A circuit board on a sheet-metal tray is covered by a plastic hood, inside a robot that is splashed from below. This part seals the hood to the tray. All sizes are centred on the board, which is 130 x 90 mm.

- The hood's inside is 134 x 94 mm with 6 mm corners. Its flange reaches out to 162 x 122 mm with 20 mm corners. The edge between the two is rounded by 1.9 mm underneath, so the flat of the flange begins at about 138 x 98 mm.
- Eight round standoffs, 7.1 mm across, stand on the tray under the flange: four on a rectangle of 150 x 70 mm and four on one of 50 x 110 mm.
- The hood is screwed down onto the standoffs, which leaves 3.1 mm between tray and flange.
- The hood is formed sheet, so its flange isn't perfectly flat.
- It comes off for repairs.

60 are needed a year.

The standoffs fix the gap at 3.1 mm, so only the free thickness decides how hard the seal is pressed. I choose 4.5 mm closed-cell EPDM foam: it is squeezed by 31%, enough to follow an uneven flange without bending it between screws. Open-cell foam would let water through at that squeeze. Solid rubber of that thickness would lift the hood off its standoffs.

It is a single closed ring, cut by laser from sheet, so there is no joint to leak and no die to pay for at this volume. It covers the whole flange and the foot of the hood's wall, a band 14 mm wide, and stays 2 mm clear of the board.

The eight holes are 7.3 mm, 0.2 more than the standoffs. These locate the ring while the hood is off. Outside each hole 2.3 mm of foam remains, and 4.3 mm on the board's side. Of these 4.3 mm, about 2.4 mm lie under the flat of the flange and get the full squeeze; the rest lies under the rounded edge and gets less. So the seal runs unbroken past every screw.

CAD program (CadQuery, mm):

```python
"""Controller gasket."""

import cadquery as cq

STANDOFF_D = {3: 4.2, 4: 7.1}
CONTROL_BOARD = (130, 90)
HOOD_WALL = 2
HOOD_ROOM = 4
HOOD_FLANGE = 12
GASKET_T = 4.5


def grid(dx, dy):
    return [(a * dx / 2, b * dy / 2) for a, b in ((-1, -1), (1, -1), (1, 1), (-1, 1))]


def hood_outline(board, by=0):
    """The foot of a board's hood, grown by a width."""
    width, length = (size + 2 * (HOOD_ROOM + by) for size in board)
    return cq.Sketch().rect(width, length).vertices().fillet(8 + by).reset()


def hood_screws(board):
    width, length = (size + 2 * (HOOD_ROOM + HOOD_FLANGE / 2) for size in board)
    return grid(width, length - 40) + grid(width / 3, length)


def hood_gasket(board):
    opening = cq.Workplane("XY").placeSketch(hood_outline(board, -HOOD_WALL)).extrude(GASKET_T)
    return (
        cq.Workplane("XY")
        .placeSketch(hood_outline(board, HOOD_FLANGE))
        .extrude(GASKET_T)
        .cut(opening)
        .pushPoints(hood_screws(board))
        .circle((STANDOFF_D[4] + 0.2) / 2)
        .cutBlind(GASKET_T)
    )


result = hood_gasket(CONTROL_BOARD)
```
